Everything on a 3.7 kg model truck is carried by this member. Datum: floor under front axle; x left, y back, z up, mm.

Front end, in a frame tipped nose-up 20° about (0,0,55), v back, w up: block 30.4 wide, top w 15, back v 17.5, screws x ±11, v −14 and 11.5. Damper tower at v −1 to 5.5 leaves an opening 40.6 wide up to w 30. Bumper brace, 34 wide, sits on the nose at w 19 under the front two screws. Steering post at v 50: spigot 7×11.8 above w 23.3, M3 screw, 16 mm spring below.

Gearbox: 31 wide, front y 296, top z 52, screws (±9; 300, 307.5).
Servo: 20×40.4, centre (−42,102.1), holes 10×48, ears z 58.
Pack: 155×45×25 or 139×47×25.1, centre y 195, cooled below; strap holes 8.6 at y 107 and 283, z 69.5.
Speed controller (−79, −33; 226) and board (33, 59; 97): z 60.
Side guards (±85; 176, 240): z 52.
Taped inside: two 40×51.5 cells, 34×18 fuse.

Wall knock: 225 N rearward at z 123. One a year.

A single tub a year rules out a mould, so it is sintered from PA12. That also allows the tilted nose, the tray and the dome in one piece.

The wall knock sets the nose. Two beams, 4 mm thick and 23 mm deep, run back from the tower's opening. The load acts 59 mm above their middle: 225 × 59 / 705 mm³ gives 19 MPa.

The front block and the gearbox slide into pockets with 0.15 mm a side and stop at shoulders, so screws only clamp them. The post's 7 mm seat is reamed in a boss on top of a dome, which leaves 19 mm across for the spring.

The pack lies in a tray with its floor at z 40, 12 mm below the main floor, to keep the weight low. Sloped ribs leave 47.6 × 156 mm, which takes both packs. Slots underneath cool it, and notches in the sides let fingers in. Walls are 2.5 mm. Pilot holes of 2.3 mm take thread-forming screws.

The part in FreeCAD (millimetres):

```python
"""Tub."""

import math

import FreeCAD as App
import Part
from FreeCAD import Vector

AXLE_Z = 55
PILOT, CLEAR = 2.3, 3.2  # holes for 2.9 thread-forming screws in nylon
RAKE = 20
FRONT = App.Placement(Vector(0, 0, AXLE_Z), App.Rotation(Vector(1, 0, 0), -RAKE))
F_TOWER_V = (-1, 5.5)
BULKHEAD_HALF = 15.2
BULKHEAD_BACK = 17.5
NOSE_W = 15
NOSE_HALF = 20
NOSE_T, NOSE_TOP_W, POCKET_PLAY = 4, 36, 0.15  # floor and beams of the nose; bulkhead and gearbox in their pockets under the tub
NOSE_SCREW_X = 11
NOSE_SCREWS_V = (-14, 11.5)
CRANK_V = 50
POST_SEAT = 7
POST_W = (-14.6, 35.1)
POST_BOSS_W = (23.3, 38.3)
SAVER_ROOM_D = 19
SERVO_AT = (-42, 92, 60.5)
SERVO_HOLES = (48, 10)
SERVO_OFFSET = 10.1
TAIL_SCREWS = [(x, y) for x in (-9, 9) for y in (300, 307.5)]
TAIL_Z = 58
CASE_HALF = 15.5
CASE_Y = (296, 372)
TUB_Z, TUB_TOP, WALL = 52, 70, 2.5
TUB_EDGE = [(26, 52), (72, 76), (93, 150), (93, 258), (40, 287), (24, 293)]
TRAY, TRAY_Y, TRAY_Z, PACK = (50, 165), 195, 40, (45, 155, 25)  # bay for a two-cell stick pack
PACK_ROOM, PACK_RIBS_Y, END_RIB_H, FINGER_NOTCH = (47.6, 156), (-62, 0, 62), 6, (-55, -25)  # also takes the 139 x 47 x 25.1 ROAR hard case
STRAP_GAP = 2
STRAP_POSTS_Y = (107, 283)
STRAP_POST_D = 8
STRAP_T = 3
R_CLIP_WIRE = 1.6
GUARD_SCREWS = [(85, 176), (85, 240)]
ESC_EARS = 46
ESC_EAR_Z = 60
ESC_AT = (-56, 226)
SPLITTER_AT = (46, 97, 60)
SPLITTER_HOLES = [(-13, 0), (13, 0)]
X, Y, Z = Vector(1, 0, 0), Vector(0, 1, 0), Vector(0, 0, 1)


def both(half):
    """An outline from its half on +x."""
    return [*half, *[(-x, y) for x, y in reversed(half)]]


def front(x, v, w):
    return FRONT.multVec(Vector(x, v, w))


FLOOR_Z, PACK_TOP = TUB_Z + WALL, TRAY_Z + WALL + PACK[2]
STRAP_Z = PACK_TOP + STRAP_GAP
STRAP_CLIPS = [(Vector(0, y, STRAP_Z + STRAP_T + R_CLIP_WIRE / 2), way) for y, way in zip(STRAP_POSTS_Y, (Y, X))]
SERVO_SCREWS = [(SERVO_AT[0] + i * SERVO_HOLES[1] / 2, SERVO_AT[1] + SERVO_OFFSET + k * SERVO_HOLES[0] / 2) for i in (-1, 1) for k in (-1, 1)]
ESC_SCREWS = [(ESC_AT[0] + side * ESC_EARS / 2, ESC_AT[1]) for side in (-1, 1)]


def section(axis, at, points):
    """Points on the plane across an axis: (y, z) on x, (x, z) on y, (x, y) on z."""
    if axis == "x":
        return [Vector(at, y, z) for y, z in points]
    if axis == "y":
        return [Vector(x, at, z) for x, z in points]
    return [Vector(x, y, at) for x, y in points]


def outline(points, r=0):
    """The face of a polygon with rounded corners."""
    if not r:
        return Part.Face(Part.makePolygon([*points, points[0]]))
    arcs = []
    for before, corner, after in zip([points[-1], *points[:-1]], points, [*points[1:], points[0]]):
        a, b = (before - corner).normalize(), (after - corner).normalize()
        half, middle = a.getAngle(b) / 2, (a + b).normalize()
        reach = r / math.tan(half)
        arcs.append((corner + a * reach, corner + middle * (r / math.sin(half) - r), corner + b * reach))
    edges = []
    for arc, following in zip(arcs, [*arcs[1:], arcs[0]]):
        edges += [Part.Arc(*arc).toShape(), Part.makeLine(arc[2], following[0])]
    return Part.Face(Part.Wire(edges))


def prism(axis, points, span, r=0):
    """A polygon with rounded corners, extruded along an axis."""
    way = {"x": X, "y": Y, "z": Z}[axis]
    return outline(section(axis, span[0], points), r).extrude(way * (span[1] - span[0]))


def discs(axis, points, d, span):
    """Round bosses or holes along an axis."""
    way = {"x": X, "y": Y, "z": Z}[axis]
    return [Part.makeCylinder(d / 2, span[1] - span[0], p, way) for p in section(axis, span[0], points)]


def block(xs, ys, zs, r=0, on=App.Placement()):
    (x0, x1), (y0, y1) = sorted(xs), sorted(ys)
    return prism("z", [(x0, y0), (x1, y0), (x1, y1), (x0, y1)], zs, r).transformed(on.toMatrix())


def rod(a, b, d):
    way = b - a
    return Part.makeCylinder(d / 2, way.Length, a, way)


def pocket(half, mouth, shoulder, zs, on=App.Placement()):
    """A seat that a module slides into, between two cheeks with lead-ins and up to a shoulder."""
    cheek, way = half + POCKET_PLAY, math.copysign(1, shoulder - mouth)
    points = both([(cheek + 1, mouth), (cheek, mouth + 2 * way), (cheek, shoulder)])
    return prism("z", points, zs).transformed(on.toMatrix())


tray_x, tray_y = TRAY[0] / 2, TRAY[1] / 2
servo_y = SERVO_AT[1] + SERVO_OFFSET
splitter = [(SPLITTER_AT[0] + x, SPLITTER_AT[1] + y) for x, y in SPLITTER_HOLES]
post, root, tray_front = lambda w: front(0, CRANK_V, w), F_TOWER_V[1] + 0.5, TRAY_Y - tray_y - 1
beam = [tuple(front(0, v, w))[1:] for v, w in ((root, NOSE_TOP_W), (root, NOSE_W), (48, NOSE_W))] + [(tray_front, FLOOR_Z - 1), (tray_front, 66), (98, 76), (56, 76)]

plan = outline(section("z", TUB_Z, both(TUB_EDGE)), 12)
tub = plan.extrude(Z * (TUB_TOP - TUB_Z))
tub = tub.makeChamfer(1.5, [e for e in tub.Edges if e.BoundBox.ZMax < TUB_Z + 0.1])
tub = tub.cut(plan.makeOffset2D(-WALL).translated(Z * WALL).extrude(Z * (TUB_TOP - FLOOR_Z)))

tub = tub.fuse(block((-NOSE_HALF, NOSE_HALF), (-20, 53), (NOSE_W, NOSE_W + NOSE_T), on=FRONT)).removeSplitter()  # kicked-up nose
for side in (-1, 1):  # two deep beams carry the bumper's load from the tower back to the tray
    tub = tub.fuse(block((side * (NOSE_HALF - WALL), side * NOSE_HALF), (-20, 8), (NOSE_W, 27), on=FRONT)).removeSplitter()
    tub = tub.fuse(prism("x", beam, sorted((side * (NOSE_HALF - NOSE_T), side * NOSE_HALF)))).removeSplitter()
tub = tub.fuse(block((-NOSE_HALF, NOSE_HALF), (root, BULKHEAD_BACK + 3.5), (NOSE_W - 3.5, NOSE_W), on=FRONT)).removeSplitter()
tub = tub.cut(pocket(BULKHEAD_HALF, root, BULKHEAD_BACK, (NOSE_W - 3.5, NOSE_W), on=FRONT))

tub = tub.fuse(block((-NOSE_HALF, NOSE_HALF), (279, 312), (TUB_Z, TAIL_Z))).removeSplitter()  # tail
tub = tub.fuse(block((-NOSE_HALF, NOSE_HALF), (CASE_Y[0] - 4, 312), (TUB_Z - 5, TUB_Z))).removeSplitter()
tub = tub.cut(pocket(CASE_HALF, 312, CASE_Y[0], (TUB_Z - 5, TUB_Z)))
for y, xs in ((114, (0, 82)), (194, (-91.5, 91.5)), (262, (0, 83))):  # ribs
    tub = tub.fuse(block(xs, (y - 1, y + 1), (FLOOR_Z - 1, 58))).removeSplitter()
for side in (-1, 1):
    cheek = [(279, FLOOR_Z), (312, FLOOR_Z), (312, TAIL_Z + 2), (294, 68), (279, 66)]
    tub = tub.fuse(prism("x", cheek, sorted((side * (NOSE_HALF - NOSE_T), side * NOSE_HALF)))).removeSplitter()

tub = tub.fuse(block((-tray_x - WALL, tray_x + WALL), (TRAY_Y - tray_y - WALL, TRAY_Y + tray_y + WALL), (TRAY_Z, 66), 4)).removeSplitter()
tub = tub.cut(block((-tray_x, tray_x), (TRAY_Y - tray_y, TRAY_Y + tray_y), (TRAY_Z + WALL, 80), 2))
for side in (-1, 1):  # ribs that lead the pack in and locate it
    wide, long, bed = PACK_ROOM[0] / 2, PACK_ROOM[1] / 2, TRAY_Z + WALL
    for y in PACK_RIBS_Y:
        rib = [(side * x, z) for x, z in ((wide, bed - 1), (tray_x + 1, bed - 1), (tray_x + 1, 64), (wide, 57))]
        tub = tub.fuse(prism("y", rib, (TRAY_Y + y - 1, TRAY_Y + y + 1))).removeSplitter()
    rib = [(TRAY_Y + side * y, bed + z) for y, z in ((long, -1), (tray_y + 1, -1), (tray_y + 1, END_RIB_H + 5), (long, END_RIB_H - 2))]
    tub = tub.fuse(prism("x", rib, (-1, 1))).removeSplitter()
notch = [(TRAY_Y + y, z) for y, z in ((FINGER_NOTCH[0], FLOOR_Z + 0.5), (FINGER_NOTCH[1], FLOOR_Z + 0.5), (FINGER_NOTCH[1] + 5, 75), (FINGER_NOTCH[0] - 5, 75))]
tub = tub.cut(prism("x", notch, (-tray_x - WALL - 1, tray_x + WALL + 1), 5))  # finger notches
for y in (-50, 0, 50):  # cooling slots under the pack
    tub = tub.cut(block((-12, 12), (TRAY_Y + y - 16, TRAY_Y + y + 16), (TRAY_Z, TRAY_Z + WALL), 6))

for centre, way in STRAP_CLIPS:  # posts for the pack's strap
    tub = tub.fuse(discs("z", [(0, centre.y)], STRAP_POST_D + 2.6, (FLOOR_Z - 1, STRAP_Z))).removeSplitter()
    tub = tub.fuse(discs("z", [(0, centre.y)], STRAP_POST_D, (STRAP_Z, centre.z + 4.5))).removeSplitter()
    tub = tub.cut(rod(centre - way * 5, centre + way * 5, 2))
for points, span in ((both(GUARD_SCREWS), (TUB_Z, 63)), (SERVO_SCREWS, (TUB_Z - 2, SERVO_AT[2] - 2.5)), (splitter, (TUB_Z, SPLITTER_AT[2])), (ESC_SCREWS, (TUB_Z, ESC_EAR_Z))):
    tub = tub.fuse(discs("z", points, 7, span)).removeSplitter()
    tub = tub.cut(discs("z", points, PILOT, span))
tub = tub.cut(block((SERVO_AT[0] - 10.3, SERVO_AT[0] + 10.3), (servo_y - 20.5, servo_y + 20.5), (TUB_Z - 2, 62)))

tub = tub.fuse(rod(post(NOSE_W), post(POST_BOSS_W[0] + 3), SAVER_ROOM_D + 2 * WALL)).removeSplitter()  # dome over the saver's spring, and the steering post's boss
tub = tub.fuse(rod(post(POST_BOSS_W[0]), post(POST_BOSS_W[1]), POST_SEAT + 7)).removeSplitter()
tub = tub.cut(rod(post(NOSE_W - 5), post(POST_BOSS_W[0]), SAVER_ROOM_D))
tub = tub.cut(rod(post(POST_BOSS_W[0]), post(POST_W[1] + 0.2), POST_SEAT))
tub = tub.cut(rod(post(POST_W[1]), post(POST_BOSS_W[1] + 10), CLEAR))
for x, v in both([(NOSE_SCREW_X, v) for v in NOSE_SCREWS_V]):
    tub = tub.cut(rod(front(x, v, NOSE_W), front(x, v, NOSE_W + NOSE_T), CLEAR))
tub = tub.cut(discs("z", TAIL_SCREWS, CLEAR, (TUB_Z, TAIL_Z)))

result = tub.removeSplitter()
Part.show(result)
```
